Four brow sensors stand on one carrier across the front of a helmet. Design that carrier. Datum: helmet centre, x forward, y left, z up, in mm.

- It screws to four M4 inserts: two facing forward at x 110, y 0, z 2 and 40; two facing 60° outward at x 68, y ±94, z −5. The insert positions vary by a few tenths.
- Two sensor feet face forward at x 110, y ±40, and slide from z 48 down to z 0.
- Two face 60° outward at x 76, y ±90, and slide from z 42 to z 0.
- Each foot is held by a 5 mm stud with a 10 mm head behind the carrier. Its sole reaches 17 mm above the stud at the front.
- Each sensor weighs about 70 g and stands within 100 mm of its foot.
- Leads from the front pair pass through to the inside.
- Hands and leads touch the edges.
- Quantity: 10 a year.

One strip can present all three directions. Its front flat is 100 mm wide, followed on each side by facets of 35 and 34 mm, each turned another 30°. That gives the 60° faces with four simple bends.

The strip is 1.21 mm 6061-T6, laser cut and bent at a 4 mm inside radius, a little over three thicknesses, which this hard temper needs. It runs from z −12 to z 64, so the raised front feet have metal behind almost their whole sole.

The slots are 5.2 mm wide for the 5 mm studs and run down to z 0. Two windows, 22 × 46 mm, pass the leads and let air through. They leave 7.4 mm of metal beside the front slots, enough for the stud heads to bear on. The M4 holes are 4.8 mm, to allow for the inserts' scatter.

The outline, slots and windows have their edges broken by 0.3 mm. Black anodising finishes the part.

The part in build123d (millimetres):

```python
"""Brow band."""

import math
from build123d import *

BAND_T = 1.21
BAND_BEND_R = 4
BAND_FRONT, BAND_HALF, BAND_Z, BAND_CORNER_R = 110, 50, (-12, 64), 3
BAND_FACETS = [(35, 30), (34, 30)]  # length, bend
BAND_SCREWS_FRONT = [(0, 2), (0, 40)]  # y, z
BAND_SCREW_SIDE = (-28, -5)  # along the last facet, z
BAND_EDGE_BREAK = 0.3  # on both sides of the outline, slots and windows, which hands and leads meet
BAND_SLOT_Z = 0  # the brow wedges slide down to here
BAND_WINDOW = (19, 30, 22, 46, 6)  # y, z, width, height, corner; for the inner brows' leads, and for air
STUD_SLOT = 5.2
CLEAR = {2: 2.2, 3: 3.4, 4: 4.8}  # holes for screws; wide for M4, which go into the printed shell


def sin(degrees):
    return math.sin(math.radians(degrees))


def cos(degrees):
    return math.cos(math.radians(degrees))


SIDES = (-1, 1)  # the wearer's right, then left


def facing(x, y, z, turn, rise=0):
    """A place with z along the direction given by turn from the front and rise, and x level."""
    return Pos(x, y, z) * Rot(0, 0, turn + 90) * Rot(90 - rise, 0, 0)


def corners(start, heading, facets, way):
    """The corners of a bent strip's inner face."""
    points = [start]
    for length, bend in facets:
        heading += way * bend
        points.append((points[-1][0] + length * cos(heading), points[-1][1] + length * sin(heading)))
    return points


def band_path():
    half = corners((BAND_FRONT, BAND_HALF), 90, BAND_FACETS, 1)
    return [(x, -y) for x, y in half[::-1]] + half


def band_side(side, along, z):
    """A place on the inner face of the band's last facet, measured from its bend."""
    (x, y), turn = band_path()[-2], sum(bend for _, bend in BAND_FACETS)
    return facing(x + along * sin(turn), side * (y - along * cos(turn)), z, side * turn)


def band_screw_places():
    return [*(facing(BAND_FRONT, y, z, 0) for y, z in BAND_SCREWS_FRONT), *(band_side(s, *BAND_SCREW_SIDE) for s in SIDES)]


INNER_BROW_WEDGE = (40, 48)  # y and z on the band's front
OUTER_BROW_WEDGE = (-19, 42)  # along the last facet, z


def band_wedge_places():
    """For the inner brows, then the outer brows."""
    return [*(facing(BAND_FRONT, s * INNER_BROW_WEDGE[0], INNER_BROW_WEDGE[1], 0) for s in SIDES), *(band_side(s, *OUTER_BROW_WEDGE) for s in SIDES)]


def bent_strip(path, thickness, bend_r, low, high):
    """A strip whose inner face follows the path, from height low to high."""
    points = [Vector(p) for p in path]
    normals = [(b - a).normalized().cross(Vector(0, 0, 1)) for a, b in zip(points, points[1:])]
    mitres = [normals[0], *((a + b) / (1 + a.dot(b)) for a, b in zip(normals, normals[1:])), normals[-1]]
    outer = [p + m * thickness for p, m in zip(points, mitres)]
    with BuildPart() as strip:
        with BuildSketch(Plane.XY.offset(low)) as section:
            Polygon(*outer, *points[::-1], align=None)
            for line, radius in ((points, bend_r), (outer, bend_r + thickness)):
                fillet([section.vertices().sort_by_distance(p)[0] for p in line[1:-1]], radius)
        extrude(amount=high - low)
    return strip.part


def band_slot(place):
    """From a parked wedge's stud downward."""
    drop = place.position.Z - BAND_SLOT_Z
    with BuildSketch() as slot:
        with Locations((0, -drop / 2)):
            SlotCenterToCenter(drop, STUD_SLOT, rotation=90)
    return slot.sketch


def through_sheet(edge):
    return abs(edge.length - BAND_T) < 0.01

with BuildPart() as band:
    add(bent_strip(band_path(), BAND_T, BAND_BEND_R, *BAND_Z))
    fillet(band.edges().filter_by(through_sheet).group_by(Axis.X)[0], BAND_CORNER_R)
    for place in band_wedge_places():
        with BuildSketch(Plane(place)):
            add(band_slot(place))
        extrude(amount=3, both=True, mode=Mode.SUBTRACT)
    with BuildSketch(Plane.YZ.offset(BAND_FRONT)):
        with Locations(*((s * BAND_WINDOW[0], BAND_WINDOW[1]) for s in SIDES)):
            RectangleRounded(*BAND_WINDOW[2:])
    extrude(amount=BAND_T, mode=Mode.SUBTRACT)
    cut_faces = band.faces().filter_by(lambda face: any(map(through_sheet, face.edges())))
    chamfer(cut_faces.edges().filter_by(through_sheet, reverse=True), BAND_EDGE_BREAK)
    with Locations(*band_screw_places()):
        Hole(CLEAR[4] / 2, 3)

result = band.part
```
